- Turns with a switch's handle and pushes a toggle lever over dead centre. A spring then throws the lever on, and nothing may catch it.
- Datum: the handle's axis, with the part at mid-travel. It turns 45 degrees each way.
- It seats on a 37 mm hub and is held by two M5 screws, 6 mm either side of the axis, on a line 45 degrees from the direction of the lever.
- The lever is a bar crossing this part's plane between 75.4 and 80.2 mm from the axis. It is 10 mm wide and leans up to 25 degrees each way; its outer side then reaches 53 mm from the middle.
- Two fixed stop legs face the axis 87.6 mm to each side. Their corners lie 17 mm toward the lever.
- Handle torque: 11 N·m.
- Greased; 500 a year.

The lever has to be pushed both ways and then let go, which calls for a fork with a wide mouth. Everything lies in one plane, so the part is a flat laser-cut plate: 3.04 mm S355, zinc plated, with no bends.

The mouth is 57 mm wide. When one prong has brought the lever to dead centre, the other stands just over 53 mm from the middle, so the lever flies to its stop without touching it. A narrower mouth would catch it.

The prongs end on a 99 mm radius, and their inner flanks first meet the leaning lever at about 92 mm. Their outer edges are angled to land on the stop legs' corners at 45 degrees of turn.

The plate is solid out to 58 mm, and the mouth has 8 mm corners. The M5 holes are threaded. At 11 N·m each screw takes 11 / 0.012 = 917 N, or 60 MPa on the hole.

The model, in FreeCAD:

```python
"""Actuator."""

import FreeCAD as App
import Part
from FreeCAD import Vector

PLATE = 3.04
HUB_D = 37
HUB_SCREWS = [(0, -6), (0, 6)]
SWING = 45
FORK = 25
FORK_W = 57
PRONG = 14
PRONG_L = 99

ORIGIN = Vector(0, 0, 0)
Z = Vector(0, 0, 1)

hub = Part.makeCylinder(HUB_D / 2, PLATE)

prong = Part.makeBox(PRONG_L, PRONG, PLATE).rotated(ORIGIN, Z, FORK)
other_prong = Part.makeBox(PRONG_L, PRONG, PLATE, Vector(0, -PRONG, 0)).rotated(ORIGIN, Z, -FORK)

# Web between the prongs, reaching just into both of them
reach = Vector(2 * PRONG_L, 0, 0)
low = App.Rotation(Z, -FORK - 1).multVec(reach)
high = App.Rotation(Z, FORK + 1).multVec(reach)
web = Part.Face(Part.makePolygon([ORIGIN, low, high, ORIGIN])).extrude(Vector(0, 0, PLATE))

actuator = hub.multiFuse([web, prong, other_prong]).removeSplitter()
actuator = actuator.common(Part.makeCylinder(PRONG_L, PLATE))

# Opening of the fork
slot = Part.makeBox(82, FORK_W, PLATE, Vector(PRONG_L - 82 / 2, -FORK_W / 2, 0))
corners = [e for e in slot.Edges if e.BoundBox.ZLength > PLATE / 2]
actuator = actuator.cut(slot.makeFillet(8, corners))

for x, y in HUB_SCREWS:
    screw = Part.makeCylinder(5 / 2, PLATE, Vector(x, y, 0))
    actuator = actuator.cut(screw.rotated(ORIGIN, Z, -SWING))

result = actuator.removeSplitter()
Part.show(result)
```
